- Sits on a 60 mm square post above a welding head and carries two things: a wire feeder on a sloping stand, and a sheet-steel hood.
- Datum: the post's axis; y points to the rear.
- Feeder stand: 280 mm wide, centred on x = 0, its feet between y = 10 and 288.
- Hood with its stand: 280 mm wide, centred on x = 292, the stand's front edge at y = −520 and its feet between y = −450 and −172. Together about 15 kg, centred at y = −400 (estimate).
- A welding lead 22 mm thick drops from the feeder into the post, and its 54 mm grommet must fit here.
- Room: as the head moves sideways, a fume pipe and its hoses sweep up to x = 130 wherever y is below −430.
- Hands reach the edges when wire is threaded.
- Needed: 60 a year.

Both loads sit at one level, so a single flat plate carries them. It has a main field 360 × 370 mm round the post and a forward field 300 mm wide under the hood, joined by a slanting neck. The forward field starts at x = 142, outside the fume pipe's sweep.

The plate at the post's edge decides the thickness, and the neck comes next. The neck is about 116 mm wide at its root, and the hood's 147 N acts some 330 mm away, the forward field's own 66 N some 290 mm: 68 N m together. In 8 mm plate the modulus is 116 × 8² / 6 = 1,240 mm³, which gives about 55 MPa. At the post's edge the two levers grow to some 460 and 420 mm: 95 N m together. Counting only a strip as wide as the post, the modulus is 60 × 8² / 6 = 640 mm³, which gives about 150 MPa. S235 yields at 235 MPa, so it is enough, with no rib under it.

A 54 mm hole over the post takes the lead's grommet. The outline is laser-cut in one go. Its edges get a 0.5 mm chamfer on both faces, because hands work there.

CAD program (build123d, mm):

```python
"""Right shelf. Reaches forward to carry the hood."""

import math
from build123d import *

Z = Vector(0, 0, 1)
EDGE_BREAK = 0.5  # chamfer on the cut edges that hands meet, on plates too large to tumble
LEAD_GROMMET = 54
STAND_Y = 800
SHELF_T = 8
SHELF_W, SHELF_YS = 360, (720, 1090)
WEDGE_W = 280
WEDGE_LEN = 390
WEDGE_TILT = 30
HOOD_X = 292
HOOD_Y = 280


def rounds(d, starts, along, length, mode=Mode.ADD):
    with Locations(*[Plane(tuple(p), z_dir=along) for p in starts]):
        Cylinder(d / 2, length, align=(Align.CENTER, Align.CENTER, Align.MIN), mode=mode)


def holes(d, starts, along, depth):
    rounds(d, starts, along, depth, Mode.SUBTRACT)


def break_edges(part, through=Axis.Z):
    """Chamfers a plate's outline and slots on both faces; through is the way of its thickness."""
    faces = part.faces().filter_by(through)
    rims = [face.outer_wire() for face in faces] + [wire for face in faces for wire in face.inner_wires() if len(wire.edges()) > 1]
    chamfer([edge for rim in rims for edge in rim.edges()], EDGE_BREAK)


def polar(r, angle):
    return r * math.cos(math.radians(angle)), r * math.sin(math.radians(angle))


def outline(plane, corners):
    """A polygon; a corner with a third number is rounded to that radius."""
    turn = sum(a[0] * b[1] - a[1] * b[0] for a, b in zip(corners, corners[1:] + corners[:1]))
    with BuildSketch(plane) as sketch:
        Polygon(*[c[:2] for c in corners[::1 if turn > 0 else -1]], align=None)
        for u, v, radius in (c for c in corners if len(c) == 3):
            fillet(sketch.vertices().sort_by_distance((u, v, 0))[0], radius)
    return sketch.sketch


WEDGE_RUN = polar(WEDGE_LEN, WEDGE_TILT)[0]

x, front, rear = SHELF_W / 2, SHELF_YS[0] - STAND_Y, SHELF_YS[1] - STAND_Y
x0, x1, y0 = HOOD_X - WEDGE_W / 2 - 10, HOOD_X + WEDGE_W / 2 + 10, HOOD_Y - STAND_Y - 10
y1 = y0 + WEDGE_RUN + 20
with BuildPart() as part:
    extrude(outline(Plane.XY, [(-x, front), (40, front), (x0, y1 - 60), (x0, y0), (x1, y0), (x1, y1), (x + 80, y1), (x, front), (x, rear), (-x, rear)]), amount=SHELF_T)
    holes(LEAD_GROMMET, [(0, 0, 0)], Z, SHELF_T)
    break_edges(part)

result = part.part
```
